We need a cover for the opening in the drone's top deck. It shuts in the power board below and carries the flight controller in the middle, 73 mm wide and 48 mm long, on a foam pad of the same size.

From the opening's centre: the opening is an octagon 144 mm across flats, with flats facing front, rear and sides. The deck has M3 threads at (±22, ±78). Neighbours on the deck begin 84 mm to the left, 85 mm to the right, 85.5 mm to the rear and 84.5 mm out on the diagonals. Cables come up both in front of the flight controller and behind it, through rubber grommets made for a 35 mm hole in a 3 mm panel; their flanges are 40 mm across and also stand out below the panel.

The cover comes off for service and sits under a canopy, out of the rain. Its only load is the 90 g controller. One per aircraft, 120 a year.

The grommets settle the thickness at 3 mm. A flat 7075 sheet, laser-cut and anodised, needs nothing more.

The outline repeats the opening's octagon with 11 mm of lap all round, which makes it 166 mm across flats. That covers the deck's threads and leaves 3.3 mm of metal outside each screw hole. It also stops 1 mm short of the nearest neighbour, so the cover lifts straight up.

The two cable holes are centred 52 mm in front of and behind the middle. That is as far out as they can go: the 40 mm flange under the sheet then reaches 72 mm, the opening's edge. On the inner side, 8 mm stays free between flange and flight controller for leads and fingers. The screw holes are 3.4 mm, and four M3 screws hold the cover.

The model, in FreeCAD:

```python
"""Hatch. Shuts the distribution board in, and carries the flight controller."""

import math

import FreeCAD as App
import Part
from FreeCAD import Vector

CLEAR = {2: 2.4, 3: 3.4, 4: 4.5, 6: 6.6}  # clearance holes
PLATE_T = 3
GROMMET_HOLE = 35
BOARD_AF = 140
HATCH_AF, HATCH_LAP, HATCH_SCREW, HATCH_HOLE_Y = BOARD_AF + 4, 11, (22, 78), 52  # the board comes out through the upper plate
BOTH = (1, -1)


def corners(x, y):
    return [(i * x, k * y) for i in BOTH for k in BOTH]


def hatch_outline(lap=0):
    radius = (HATCH_AF / 2 + lap) / math.cos(math.radians(22.5))
    angles = [math.radians(22.5 + 45 * i) for i in range(8)]
    points = [Vector(radius * math.cos(a), radius * math.sin(a), 0) for a in angles]
    return Part.Face(Part.makePolygon(points + points[:1]))


hatch = hatch_outline(HATCH_LAP).extrude(Vector(0, 0, PLATE_T))
upright = [e for e in hatch.Edges if abs(e.CenterOfMass.z - PLATE_T / 2) < 0.01]
hatch = hatch.makeFillet(6, upright)

holes = [Part.makeCylinder(CLEAR[3] / 2, PLATE_T + 2, Vector(x, y, -1)) for x, y in corners(*HATCH_SCREW)]
holes += [Part.makeCylinder(GROMMET_HOLE / 2, PLATE_T + 2, Vector(0, k * HATCH_HOLE_Y, -1)) for k in BOTH]
hatch = hatch.cut(holes)

result = hatch
Part.show(result)
```
